Two of these folding blades make a propeller that turns clockwise seen from above, at up to 3,840 rpm, and lifts 60 N in hover and 137 N at most; 1,200 are needed a year. Each swings on a 6 mm upright pin 42 mm from the shaft, between washers 14 mm across and 9 mm apart, and an 8 mm pillar stands 17 mm from the pin toward the shaft. The next propeller, of the same size, has its shaft 805 mm away, and the blades meet rain, spray and sun.

Half of 805 mm is 402 mm; the tip stops at 42 + 346 = 388 mm, which leaves 29 mm between the discs. The twist falls from 19 degrees near the root to 7.2 at the tip, a pitch of about 12 inches there. The chord is greatest, 54 mm seen from above, at 110 mm from the pin. From 72 mm outward the edges are 0.9 mm thick, so that they fill and do not chip.

Glass-filled nylon moulds this shape whole and is tough. At full speed I estimate a pull of 1.7 kN. Through the eye, beside the hole, 117 mm² carries it: 15 MPa on average. I estimate 18 MPa in the neck and a peak of 54 MPa at the hole's edge, still to be tested.

The eye is 24 mm across and passes the pillar with 1 mm to spare. A solid 9 mm eye would cool with voids, so it is 5.4 mm thick and reaches 9 mm only in a 12 mm boss round the hole. The plastic enters at that boss, and drilling the 6.2 mm hole removes the gate. The blade does twist under load; thrust must be measured.

The part in CadQuery (millimetres):

```python
"""Blade CW."""

import math
import cadquery as cq

BLADE_PIN_D = 6
ROOT_D = 24
ROOT_T = 9
ROOT_WEB, ROOT_BOSS_D = 5.4, 12  # the eye is full thick only round its hole, so that it moulds without voids
BLADE_ROWS = (  # from the pivot: leading edge, trailing edge, height of the leading edge, twist, thickness, camber, thickness of the edges, which stay blunt
    (4.5, 10.4, -10.4, 0, 0, 5.2, 0, 4.8), (14, 11.4, -11.4, 0, 0, 5.2, 0, 4.6), (28, 14, -17, 2, 10, 5.4, 0.5, 2.4), (46, 17, -25, 4.5, 19, 5.4, 1.6, 1), (72, 20, -32, 6.5, 19, 5.1, 2.7, 0.9),
    (110, 21, -33, 7, 15.5, 4.5, 3, 0.9), (170, 19, -31, 7.5, 11.8, 3.7, 2.7, 0.9), (240, 16, -26, 8.5, 9.5, 2.8, 2.3, 0.9), (300, 13, -19, 9.5, 8.2, 2.1, 1.8, 0.9), (346, 9, -11, 10, 7.2, 1.5, 1.1, 0.9))


def tan(a):
    return math.tan(math.radians(a))


def blade_stations(count=28):
    """Rows at steps that widen toward the tip, on a smooth curve through BLADE_ROWS: x, leading edge y and z, trailing edge y and z, thickness, camber, thickness of the edges."""
    rates = [[(v - u) / (b[0] - a[0]) for u, v in zip(a, b)] for a, b in zip(BLADE_ROWS, BLADE_ROWS[1:])]
    slopes = [rates[0], *([2 * p * q / (p + q) if p * q > 0 else 0 for p, q in zip(a, b)] for a, b in zip(rates, rates[1:])), rates[-1]]
    out = []
    for i in range(count):
        x = BLADE_ROWS[0][0] + (BLADE_ROWS[-1][0] - BLADE_ROWS[0][0]) * (i / (count - 1)) ** 1.5
        k = min(sum(row[0] <= x for row in BLADE_ROWS), len(BLADE_ROWS) - 1) - 1
        h = BLADE_ROWS[k + 1][0] - BLADE_ROWS[k][0]
        t = (x - BLADE_ROWS[k][0]) / h
        _, lead, trail, rise, twist, *section = [(1 + 2 * t) * (1 - t) ** 2 * a + t * (1 - t) ** 2 * h * p + t * t * (3 - 2 * t) * b + t * t * (t - 1) * h * q
                                                 for a, b, p, q in zip(BLADE_ROWS[k], BLADE_ROWS[k + 1], slopes[k], slopes[k + 1])]
        out.append((x, lead, rise, trail, rise - (lead - trail) * tan(twist), *section))
    return out


AEROFOIL = ((0, 0, 0), (0.03, 0.42, 0.13), (0.12, 0.8, 0.46), (0.3, 1, 0.89), (0.55, 0.84, 0.97), (0.8, 0.45, 0.6), (1, 0, 0))  # along the chord: share of the thickness, and of the camber


def camber_line(station, hand):
    """The middle of a blade's section, from the leading to the trailing edge."""
    x, lead, lead_z, trail, trail_z, thick, camber, edge = station
    return [cq.Vector(x, hand * (lead + (trail - lead) * u), lead_z + (trail_z - lead_z) * u + camber * arch) for u, share, arch in AEROFOIL]


def blade_moulding(hand):
    """Along x from its pivot. hand 1 leads with its +y edge and turns anticlockwise. The eye runs out through a full shank into the aerofoil."""
    sections = []
    steps = [u ** 0.7 for u, share, arch in AEROFOIL]
    for station in blade_stations():
        thick, edge, middle = station[5], station[7], camber_line(station, hand)
        halves = [cq.Vector(0, 0, (edge + (thick - edge) * share) / 2) for u, share, arch in AEROFOIL]
        top = [point + half for point, half in zip(middle, halves)]
        under = [point - half for point, half in zip(middle, halves)]
        bulge = cq.Vector(0, hand * edge / 10, 0)
        sections.append(cq.Wire.assembleEdges([
            cq.Edge.makeSpline(top, parameters=steps),
            cq.Edge.makeThreePointArc(top[-1], middle[-1] - bulge, under[-1]),
            cq.Edge.makeSpline(under, parameters=steps),
            cq.Edge.makeThreePointArc(under[0], middle[0] + bulge, top[0]),
        ]))
    blade = cq.Workplane(obj=cq.Solid.makeLoft(sections))

    neck_r = ROOT_BOSS_D / 2 + 0.1  # where the boss meets the web
    upper = [(ROOT_D / 2 - 0.2, ROOT_WEB / 2), (neck_r, ROOT_WEB / 2), (ROOT_BOSS_D / 2, ROOT_T / 2)]
    eye = (
        cq.Workplane("XZ")
        .polyline([(0, -ROOT_T / 2), *[(r, -z) for r, z in reversed(upper)], (ROOT_D / 2, 0), *upper, (0, ROOT_T / 2)])
        .close()
        .revolve(360, (0, 0, 0), (0, 1, 0))
        .edges("%CIRCLE")
        .filter(lambda e: abs(e.radius() - neck_r) < 0.01)
        .fillet(0.8)
    )
    return blade.union(eye)


BLADE_HOLE_D = BLADE_PIN_D + 0.2
hand = -1

result = blade_moulding(hand).cut(cq.Workplane("XY").circle(BLADE_HOLE_D / 2).extrude(ROOT_T, both=True))
```
